We need the backbone of a boxing robot's trunk. It stands on the waist drive, houses the battery and carries the shoulders.

Datum: centre of the waist's output face; x forward, y left, z up.
- Waist output: pilot 15, six M5 on a 29 circle, five 4 mm pins on 33 standing 4 high. Its screws are driven from above. Peak 88 N m.
- Battery: x -52 to 68, z 53 to 133, 182 long, slid in from the left. Latch barbs at y 37, z 114, front and rear.
- Shoulder carrier: seat at z 141, M5 at x -31 and 11, y ±25.
- Computer: same level, M3 at x 31 and 58, y ±44.
- Brake resistor, 49 x 29.5, two M3 at opposite corners of 39.7 x 21.4: upright behind the computer, needs cooling.
- Trunk cable: from the waist's centre out to the rear at z 32.
- Cover screws, M3, front and rear: y ±45 at z 92 and 136; y ±35 at z 50.
- Battery socket: on the right end, M3 at x -45 and -31, z 137.5.
- Battery stop pins, 6 mm: front and rear, y 0, z 92.
- Speaker: front, M3 at y ±27, z 92.
- Power board: rear, M3 at y ±33, z 92 and 136.
- Trunk cable's clip: rear, M3 at y -7.5, z 50.

A 1 kN blow lands at z 183. 400 a year.

Bay, floor and supports can all keep one section along y. So I draw an extrusion in 6061-T6, saw it 100 mm long and machine only holes and windows.

The blow gives 1 kN x 0.183 m = 183 N m at the waist. A truss takes it: a foot 58 wide and 9 thick, two 4 mm struts out to the bay's walls and two 3 mm diagonals. Across the foot that is 183 / 0.058 = 3.2 kN a side. Struts and diagonals share it. The struts lean out by 44° and 30°, the diagonals in by 25°, and their sideways parts must leave the blow's 1 kN. With equal shares front and rear, the diagonals take 2.4 kN of each side and the struts 0.8 kN: 2.4 x 2 tan 25° - 0.8 x (tan 44° + tan 30°) = 1.0 kN. So a diagonal carries 2.4 / cos 25° = 2.6 kN, or 15 MPa on the 58 x 3 mm that the window leaves of it. The front strut carries 0.8 / cos 44° = 1.1 kN, or 3 MPa on 100 x 4 mm. Bending at the corners will be higher, so they are rounded by 3 mm inside.

The waist's pins press on the foot with 88 / (5 x 0.0165) = 1.07 kN each, 67 MPa on 4 x 4 mm.

A 42 mm square window through roof, floor and diagonals lets a driver reach the waist screws, whose heads span 37.5. The bay's walls are 6 mm, for threads. The rear wall runs on 32 mm above the roof as a 3 mm fin, which carries and cools the resistor.

The part in CadQuery (millimetres):

```python
"""Torso frame. Its z counts from the hip pitch axis, so the waist's output face lies at z = 118."""

import math
import cadquery as cq

WAIST_Z = 118  # waist output over the hip pitch axis
SHOULDER = (-10, 100, 301)

PILOT = 15
OUTPUT = (5.5, 29, 6)  # clearance hole, circle, count
PIN = (4, 33)  # diameter and circle of the five that carry the torque

PITCH, TAP_DRILL = 0.5, 2.5  # of the M3 threads
CLIP = (7.5, 4)
BATTERY = (-52, 68, -83, 99, 171, 251)  # 182 x 120 x 80
BAY_PLAY, BAY_WALL, BAY_FLOOR, FRAME_HALF, ROOF = 0.5, 6, 5, 50, 259
BAY_FRONT, BAY_BACK = BATTERY[1] + BAY_PLAY + BAY_WALL, BATTERY[0] - BAY_PLAY - BAY_WALL  # outer faces of its walls
STRIPS = (168, 210, 254)  # heights of the rows of threads in them
FRAME_FOOT, STRUT, DIAGONAL, TRUSS_R = (29, 9), 4, 3, 3  # the truss under the bay: half width and thickness of its foot, its members and their corners
TRUSS_TOP = 7  # the diagonals meet the bay's floor so far from the middle
FRAME_WINDOW, WINDOW_DEPTH = 42, 29.2  # it opens roof, floor and diagonals over the waist's screws
TRUNK_WAY = (150, 16)  # height and size of the trunk's way out
FIN = (3, 32)  # the rear wall goes on above the roof, and carries the brake resistor in the draught of the computer's fan: thickness and height
RESISTOR_HOLES = (39.7, 21.4)
LATCH_Y = 37
LATCH_Z = 232
SOCKET_X = -38
STOP_PIN = (6, 10)  # one in each wall of the bay; the pack's grooves end on them before its contacts bottom
YOKE_SCREWS = [(SHOULDER[0] + x, y) for x in (-21, 21) for y in (-25, 25)]
COMPUTER_SCREWS = [(x, y) for x in (31, 58) for y in (-44, 44)]
POWER_POST_Y, SPEAKER_SCREW_Y = 33, 27
SHELL_Y, WAIST_SCREW_Y = 45, 35  # screws of chest, back and waist covers


def beside(a, b, apart):
    """A line parallel to the one through two points, as x over z."""
    slope = (b[0] - a[0]) / (b[1] - a[1])
    return lambda z: a[0] + slope * (z - a[1]) + apart * math.hypot(1, slope)


def frame_section():
    """Outline and hollows of the torso's extrusion, as (x, z): the battery bay on a truss of foot, two struts and two diagonals. The bay comes last."""
    back, front, floor, (half_foot, thick) = BATTERY[0] - BAY_PLAY, BATTERY[1] + BAY_PLAY, BATTERY[4], FRAME_FOOT
    foot, under, corner, fin = WAIST_Z + thick, floor - BAY_FLOOR, STRIPS[0] - 5, BAY_BACK + FIN[0]
    outline = [(-half_foot, WAIST_Z), (half_foot, WAIST_Z), (BAY_FRONT - 2, corner), (BAY_FRONT, corner), (BAY_FRONT, ROOF), (fin, ROOF), (fin, ROOF + FIN[1]),
               (BAY_BACK, ROOF + FIN[1]), (BAY_BACK, corner), (BAY_BACK + 4, corner)]
    middle, hollows = [(-FRAME_WINDOW / 2 - 4, foot), (FRAME_WINDOW / 2 + 4, foot), (TRUSS_TOP, under), (-TRUSS_TOP, under)], []
    for s, strut, diagonal in ((-1, (outline[0], outline[-1]), middle[::3]), (1, outline[1:3], middle[1:3])):
        outer, inner = beside(*strut, -s * STRUT), beside(*diagonal, s * DIAGONAL)
        tip = foot + (under - foot) * (inner(foot) - outer(foot)) / (inner(foot) - outer(foot) + outer(under) - inner(under))
        hollows.append([(inner(tip), tip), (outer(under), under), (inner(under), under)])
    return outline, [*hollows, middle, [(back, floor), (front, floor), (front, BATTERY[5] + 1), (back, BATTERY[5] + 1)]]


def tap(depth):
    """A blind M3 thread with its core hole, down from z = 0."""
    r, core, end = 1.5, TAP_DRILL / 2, -depth - 2 * PITCH
    return (
        cq.Workplane("XZ")
        .polyline([(0, 0), (r, 0), (r, -depth), (core, -depth), (core, end), (0, end - 0.6 * core)])
        .close()
        .revolve(360, (0, 0, 0), (0, 1, 0))
        .val()
    )


# extrusion
outline, hollows = frame_section()
frame = cq.Workplane("XZ").polyline(outline).close().extrude(FRAME_HALF, both=True)
for hollow, radius in zip(hollows, (TRUSS_R, TRUSS_R, TRUSS_R, BAY_PLAY)):
    frame = frame.cut(
        cq.Workplane("XZ").polyline(hollow).close().extrude(FRAME_HALF + 1, both=True).edges("|Y").fillet(radius)
    )

# seat on the waist's output: pilot bore, five pin holes and six screws
waist = cq.Workplane(cq.Plane((0, 0, WAIST_Z), (1, 0, 0), (0, 0, -1)))
through_foot = FRAME_FOOT[1] + 1
frame = (
    frame.copyWorkplane(waist)
    .cskHole(PILOT, PILOT + 0.6, 90, through_foot)
    .copyWorkplane(waist)
    .polarArray(PIN[1] / 2, -120, 240, 5)
    .cskHole(PIN[0], PIN[0] + 0.6, 90, through_foot)
    .copyWorkplane(waist)
    .polarArray(OUTPUT[1] / 2, 30, 360, OUTPUT[2])
    .hole(OUTPUT[0], through_foot)
)

# windows over the waist's screws, for the trunk and for the latches
window_foot = BATTERY[4] - WINDOW_DEPTH
window = (
    cq.Workplane("XY", origin=(0, 0, window_foot))
    .rect(FRAME_WINDOW, FRAME_WINDOW)
    .extrude(ROOF + 1 - window_foot)
    .edges("|Z")
    .fillet(12)
)
trunk_way = (
    cq.Workplane("YZ", origin=(BAY_BACK, 0, TRUNK_WAY[0]))
    .rect(TRUNK_WAY[1], TRUNK_WAY[1])
    .extrude(-BAY_BACK - FRAME_WINDOW / 2 - 6)
    .edges("|X")
    .fillet(7.5)
)
latches = cq.Workplane("XY", origin=(0, LATCH_Y, LATCH_Z)).box(200, 14, 22).edges("|X").fillet(3.5)
frame = frame.cut(window).cut(trunk_way).cut(latches)

# threads in the roof, the fin and the roof's side
roof = cq.Workplane("XY", origin=(0, 0, ROOF))
through_roof = ROOF - BATTERY[5]
socket_tap = tap(8)
frame = (
    frame.copyWorkplane(roof)
    .pushPoints(YOKE_SCREWS)
    .hole(5, through_roof)
    .copyWorkplane(roof)
    .pushPoints(COMPUTER_SCREWS)
    .hole(3, through_roof)
    .copyWorkplane(cq.Workplane("YZ", origin=(BAY_BACK + FIN[0], 0, ROOF + FIN[1] / 2 + 0.5)))
    .pushPoints([(s * RESISTOR_HOLES[0] / 2, s * RESISTOR_HOLES[1] / 2) for s in (-1, 1)])
    .hole(3, FIN[0] + 1)
    .copyWorkplane(cq.Workplane("XZ", origin=(SOCKET_X, -FRAME_HALF, ROOF - 3.5)))
    .pushPoints([(-7, 0), (7, 0)])
    .cutEach(lambda loc: socket_tap.moved(loc), True)
)

# stop pins and threads in the bay's front and rear walls
wall_tap = tap(7)
for side, face in ((1, BAY_FRONT), (-1, BAY_BACK)):
    wall = cq.Workplane(cq.Plane((face, 0, 0), (0, side, 0), (side, 0, 0)))
    inner_y = SPEAKER_SCREW_Y if side > 0 else POWER_POST_Y
    through = [(s * y, STRIPS[1]) for y in (SHELL_Y, inner_y) for s in (-1, 1)]
    blind = [(s * y, z) for y, z in ((SHELL_Y, STRIPS[2]), (WAIST_SCREW_Y, STRIPS[0])) for s in (-1, 1)]
    if side < 0:
        blind += [(-POWER_POST_Y, STRIPS[2]), (POWER_POST_Y, STRIPS[2]), (CLIP[0], STRIPS[0])]
    frame = (
        frame.copyWorkplane(wall)
        .pushPoints([(0, STRIPS[1])])
        .cskHole(STOP_PIN[0], STOP_PIN[0] + 0.6, 90, BAY_WALL + 1)
        .copyWorkplane(wall)
        .pushPoints(through)
        .hole(3, BAY_WALL + 1)
        .copyWorkplane(wall)
        .pushPoints(blind)
        .cutEach(lambda loc: wall_tap.moved(loc), True)
    )

result = frame
```
